This part holds a wearer's forearm stump inside the rigid shell of an artificial arm, all day and against bare skin. Each of the 100 a year fits a different limb.

Datum: x toward the hand from the wrist's front face, z toward the crook of the elbow.
- The inside follows the limb's scan, which ends at x = −153.5. The shell's inside stands 1.7 mm off the limb; the shell is 2 mm thick.
- The shell's edge starts on top at x = −180, rises over two side wings to about z = 62 and drops to about z = 12 behind the elbow. Skin must touch neither edge.
- The part goes in past those wings.
- A strap outside sits at (−173.6, ±23.2, 32.8). Its two M4 screws end in nuts with an 11 × 8 × 0.8 mm slab and a 5.4 mm barrel, whose slabs bear 3.4 mm below the strap. Round each nut the shell's inside has an oblong recess, 13.8 × 10.8 mm, whose floor lies 2.3 mm below the strap.
- Arm and payload pull with 30 N.
- Sweat and trapped air must leave at the end. There a bulkhead in the shell stands 0.6 mm beyond the socket, and a 4 mm tube leads from it out through the shell.

No two limbs are alike, so any mould would serve once. I print the socket in PA12 straight from the scan and polish the skin side.

The wall is 1.5 mm. That leaves 0.2 mm to the shell and is thin enough to spring inward past the wings.

The brim is a 5 mm round roll. It stands 0.3 mm inside the wall and reaches 4.7 mm outward from the skin face. Socket, gap and shell together are 3.7 mm, so the roll covers both edges.

At the strap, two local pads thicken the wall outward. Each nut's slab lies in a fitted oblong pocket, flush with the skin side, and the pocket keeps it from turning. About 1.1 mm of nylon stays under the slab to take the screw's pull; 30 N over two screws is little.

A 4 mm hole with a bevelled mouth at the domed end lets out air and sweat.

The part in CadQuery (millimetres):

```python
"""Inner socket. Printed for each wearer from a scan of the stump, as the shell is; thin enough to spring in at the brim."""

import math
import cadquery as cq

X = cq.Vector(1, 0, 0)
Z = cq.Vector(0, 0, 1)
SLEEVE_END = -76
RING_FLANGE = (50, 2)
SHELL_WALL = 2
LINER_WALL = 1.5
ROLL_D, ROLL_PROUD, ROLL_POINTS = 5, 0.3, 18  # the inner socket's rolled brim: diameter, how far it stands inside the wall, points along each side
DRAIN_D = 4
BRIM = ((-166, 120), (-166, 62), (-184, 40, 7), (-200, 54, 20), (-252, 68, 22), (-275, 36, 30), (-280, 15, 5), (-300, 15), (-300, 120))
STRAP_AT = (-191.3, 5.5)
STRAP_TILT = 33
STRAP_R = 40
STRAP_HOLES = 35.5
T_NUT_HOLE = 5.6
LINER_SEAT, T_NUT_DEPTH, T_NUT_SLAB = 2.3, 3.4, (11, 8, 0.8)  # depths under the strap; the nut's slab lies flush in a pocket of the inner socket, which keeps it from turning
SOCKET = [(-287, -42, 42, -45, 94, (3, 2.5), 20), (-222, -42, 42, -44, 86, (3, 2.3), 12), (-200, -40, 40, -41, 64, (2.6, 2.1), 5), (-178, -37, 37, -38, 43, (2.2, 2.1), 0),
          (-158, -34.5, 34.5, -36, 33.5, (2, 2), -1), (-130, -31, 31, -33, 29, (2, 2), -2), (-100, -27, 27, -28, 26, (2, 2), -1), (SLEEVE_END - RING_FLANGE[1], -25, 25, -25, 25, (2, 2), 0)]
ELBOW_DOME, LINER_NECK, LINER_DOME, LINER_PLAY = 52, -166, 14, 0.2


def polar(radius, angle):
    return cq.Vector(radius * math.cos(math.radians(angle)), radius * math.sin(math.radians(angle)), 0)


def bearing_of(v):
    return math.degrees(math.atan2(v.y, v.x))


def belt(*wheels):
    """The face inside a line that runs anticlockwise round circles (x, y, radius): negative for a hollow, 0 for a corner."""
    wheels = [(cq.Vector(x, y, 0), radius) for x, y, radius in wheels]
    runs, edges = [], []
    for (a, ra), (b, rb) in zip(wheels, wheels[1:] + wheels[:1]):
        way = polar(1, bearing_of(b - a) - math.degrees(math.asin((rb - ra) / (b - a).Length)))
        runs.append((a + way.cross(Z) * ra, b + way.cross(Z) * rb, way, rb))
    for (start, end, way, radius), following in zip(runs, runs[1:] + runs[:1]):
        edges.append(cq.Edge.makeLine(start, end))
        if radius:
            edges.append(cq.Edge.makeTangentArc(end, way, following[0]))
    return cq.Face.makeFromWires(cq.Wire.assembleEdges(edges))


def outline(*corners):
    """The face inside corners (x, y) or (x, y, radius)."""
    spots, wheels = [cq.Vector(c[0], c[1], 0) for c in corners], []
    for k, corner in enumerate(corners):
        radius = corner[2] if len(corner) > 2 else 0
        back, on = (spots[k - 1] - spots[k]).normalized(), (spots[(k + 1) % len(spots)] - spots[k]).normalized()
        centre = spots[k] + (back + on) * (radius / abs(back.cross(on).z)) if radius else spots[k]
        wheels.append((centre.x, centre.y, math.copysign(radius, on.cross(back).z)))
    return belt(*wheels)


def arcs_through(points):
    """A smooth closed line through points, two arcs from each to the next."""
    ways = [(after - before).normalized() for before, after in zip(points[-1:] + points[:-1], points[1:] + points[:1])]
    arcs = []
    for a, u, b, v in zip(points, ways, points[1:] + points[:1], ways[1:] + ways[:1]):
        chord, lean = (b - a).Length, (b - a).dot(u + v)
        reach = chord**2 / (lean + math.sqrt(lean**2 + 2 * (1 - u.dot(v)) * chord**2))
        first = cq.Edge.makeTangentArc(a, u, (a + b + (u - v) * reach) * 0.5)
        arcs += [first, cq.Edge.makeTangentArc(first.endPoint(), first.tangentAt(1), b)]
    return arcs


def oval(y0, y1, z0, z1, n, mid, turn):
    """A point (y, z) of a section; turn is 0 at y1, 90 on top and 270 below."""
    c, s = math.cos(math.radians(turn)), round(math.sin(math.radians(turn)), 12)
    power = 2 / n[s < 0]
    return (y0 + y1) / 2 + (y1 - y0) / 2 * math.copysign(abs(c) ** power, c), mid + (z1 - mid if s > 0 else z0 - mid) * abs(s) ** power


def spaced(points, count):
    """count + 1 points at even steps along a row of close points."""
    run = [0]
    for a, b in zip(points, points[1:]):
        run.append(run[-1] + math.dist(a, b))
    spots = []
    for k in range(count + 1):
        s = run[-1] * k / count
        i = min(sum(r <= s for r in run), len(run) - 1) - 1
        spots.append(tuple(u + (v - u) * (s - run[i]) / (run[i + 1] - run[i]) for u, v in zip(points[i], points[i + 1])))
    return spots, run[-1] / count


def section(x, *shape):
    """The outline across x. Its fullness is 2 for an ellipse and 6 for nearly a square."""
    edges = []
    for side in (1, -1):
        points, step = spaced([(x, *oval(*shape, side * k)) for k in range(181)], 12)
        edges.append(cq.Edge.makeSpline([cq.Vector(*p) for p in points], tangents=[Z * (side * step), Z * (-side * step)], parameters=list(range(13)), scale=False))
    return cq.Wire.assembleEdges(edges)


def dome(row, depth):
    """Rows that close an end over that depth."""
    x, y0, y1, z0, z1, n, mid = row
    y = (y0 + y1) / 2
    return [(x + depth * (1 - math.sqrt(1 - f * f)), y + (y0 - y) * f, y + (y1 - y) * f, mid + (z0 - mid) * f, mid + (z1 - mid) * f, n, mid)
            for f in (0.12, 0.2, 0.3, 0.4, 0.5, 0.6, 0.7, 0.8, 0.87, 0.93, 0.97, 0.99, 1)]


def even(rows, count):
    """Rows of numbers at even steps, on curves that pass through the given ones and never overshoot them."""
    steps = [math.hypot(b[0] - a[0], max(abs(v - u) for u, v in zip(a[1:5], b[1:5]))) for a, b in zip(rows, rows[1:])]
    rates = [[(v - u) / h for u, v in zip(a, b)] for a, b, h in zip(rows, rows[1:], steps)]
    slopes = [rates[0], *([2 * p * q / (p + q) if p * q > 0 else 0 for p, q in zip(a, b)] for a, b in zip(rates, rates[1:])), rates[-1]]
    out = []
    for i in range(count):
        s, k = i * sum(steps) / (count - 1), 0
        while k < len(steps) - 1 and s > steps[k]:
            s, k = s - steps[k], k + 1
        t, h = s / steps[k], steps[k]
        out.append([(1 + 2 * t) * (1 - t) ** 2 * a + t * (1 - t) ** 2 * h * p + t * t * (3 - 2 * t) * b + t * t * (t - 1) * h * q for a, b, p, q in zip(rows[k], rows[k + 1], slopes[k], slopes[k + 1])])
    return out


def laid(rows, wall=0.0, start=0, end=0, count=20):
    """Even rows of a skin, or of the room a wall further in; start and end are the depths of domes, or 0 for open ends."""
    rows = [(*r[:5], r[5] if isinstance(r[5], tuple) else (r[5], r[5]), r[6]) for r in rows]
    if wall:
        slope = lambda k, i: (rows[min(k + 1, len(rows) - 1)][i] - rows[max(k - 1, 0)][i]) / (rows[min(k + 1, len(rows) - 1)][0] - rows[max(k - 1, 0)][0])
        rows = [(r[0], *(r[i] + wall * math.hypot(1, slope(k, i)) * (1 if i % 2 else -1) for i in range(1, 5)), *r[5:]) for k, r in enumerate(rows)]
    for way, depth in ((1, start), (-1, end)):
        first, *rest = rows[::way]
        first = (first[0] + way * (wall if depth else -0.3 * bool(wall)), *first[1:])
        rows = ((dome(first, way * (depth - wall)) if depth else [first]) + rest)[::way]
    return [(*r[:5], (r[5], r[6]), r[7]) for r in even([(*r[:5], *r[5], r[6]) for r in rows], count)]


def skin(rows, wall=0.0, start=0, end=0, count=20):
    return cq.Solid.makeLoft([section(*r) for r in laid(rows, wall, start, end, count)])


def between(rows, x):
    """The row of numbers at x, straight between its neighbours."""
    k = min(max(sum(r[0] <= x for r in rows), 1), len(rows) - 1)
    a, b = rows[k - 1], rows[k]
    return [u + (v - u) * (x - a[0]) / (b[0] - a[0]) for u, v in zip(a, b)]


def socket_rows(wall=0.0):
    return [(*r[:5], *r[5], r[6]) for r in laid(SOCKET, wall, ELBOW_DOME, count=300)]


STRAP = cq.Location((STRAP_AT[0], 0, STRAP_AT[1]), (0, 1, 0), STRAP_TILT)
STRAP_SCREWS = [STRAP * cq.Location((0, 0, 0), (1, 0, 0), -side * STRAP_HOLES) * cq.Location((0, 0, STRAP_R)) for side in (1, -1)]


def liner_skin(wall):
    """Follows the shell's inside as far as its neck, and ends in a dome."""
    rows = laid(SOCKET, SHELL_WALL + LINER_PLAY + wall, ELBOW_DOME, count=120)
    x, *sides, above, below, mid = between([(*r[:5], *r[5], r[6]) for r in rows], LINER_NECK)
    return skin([*(r for r in rows if r[0] < x - 2), (x + LINER_DOME - wall, *sides, (above, below), mid)], end=LINER_DOME - wall, count=36)


def brim_line(room):
    """The middle of the rolled brim, from behind the elbow over both wings."""
    trim, inside, spots = outline(*BRIM).outerWire(), socket_rows(SHELL_WALL), []
    for x, z, _ in sorted(p.toTuple() for p in trim.positions([k / 2000 for k in range(2000)])):
        _, _, half, _, top, n, _, mid = between(inside, x)
        if x > inside[0][0] and z < top:
            spots.append((x, half * (1 - abs((z - mid) / (top - mid)) ** n) ** (1 / n), z))
    ends = [(x, 0, z) for x, _, z in (spots[0], spots[-1])]
    side = []
    for point in spaced([ends[0], *spots, ends[1]], 2 * ROLL_POINTS)[0][1::2]:
        p, vertex = cq.Vector(*point), cq.Vertex.makeVertex(*point)
        gap, face = min(((f.distance(vertex), f) for f in room.Faces()), key=lambda pair: pair[0])
        side.append(p + face.normalAt(p) * (ROLL_D / 2 - ROLL_PROUD - gap))
    return arcs_through([*side, *(cq.Vector(p.x, -p.y, p.z) for p in side[::-1])])


def brim_roll(line, d):
    """A round bead all along the brim."""
    start, way = line[0].startPoint(), line[0].tangentAt(0)
    return (
        cq.Workplane(cq.Plane(origin=start, xDir=way.cross(X), normal=way))
        .circle(d / 2)
        .sweep(cq.Wire.assembleEdges(line), transition="transformed", clean=False)
    )


def t_nut_slab(place, z0, z1, grow=0.0):
    length, width, _ = T_NUT_SLAB
    return cq.Workplane(cq.Plane(place)).workplane(offset=z0).slot2D(length + 2 * grow, width + 2 * grow).extrude(z1 - z0)


room = liner_skin(LINER_WALL)
brim = brim_line(room)

liner = cq.Workplane(obj=liner_skin(0))
for place in STRAP_SCREWS:
    liner = liner.union(t_nut_slab(place, -6, -LINER_SEAT, 1.2))
liner = liner.cut(cq.Workplane(obj=room))

# what stays of the wall below the brim
pieces = liner.cut(brim_roll(brim, ROLL_D - 0.1)).solids().vals()
liner = cq.Workplane(obj=max(pieces, key=lambda s: s.Volume()))

# the brim rolls outward over the shell's edge, so that the skin meets neither edge
liner = liner.union(brim_roll(brim, ROLL_D))

for place in STRAP_SCREWS:
    liner = liner.cut(t_nut_slab(place, -7, -T_NUT_DEPTH, 0.15))
    liner = liner.cut(cq.Workplane(cq.Plane(place)).workplane(offset=-7).circle(T_NUT_HOLE / 2).extrude(7))

# the drain, with a lead-in of 45 degrees
lead, depth = 0.9, 2 * LINER_WALL
drain = (
    cq.Workplane("XY", origin=(LINER_NECK + LINER_DOME - LINER_WALL - 0.3, 0, between(socket_rows(), LINER_NECK)[-1]))
    .polyline([(0, 0), (0, DRAIN_D / 2 + lead), (lead, DRAIN_D / 2), (depth, DRAIN_D / 2), (depth, 0)])
    .close()
    .revolve(360, (0, 0, 0), (1, 0, 0))
)
liner = liner.cut(drain)

result = liner
```
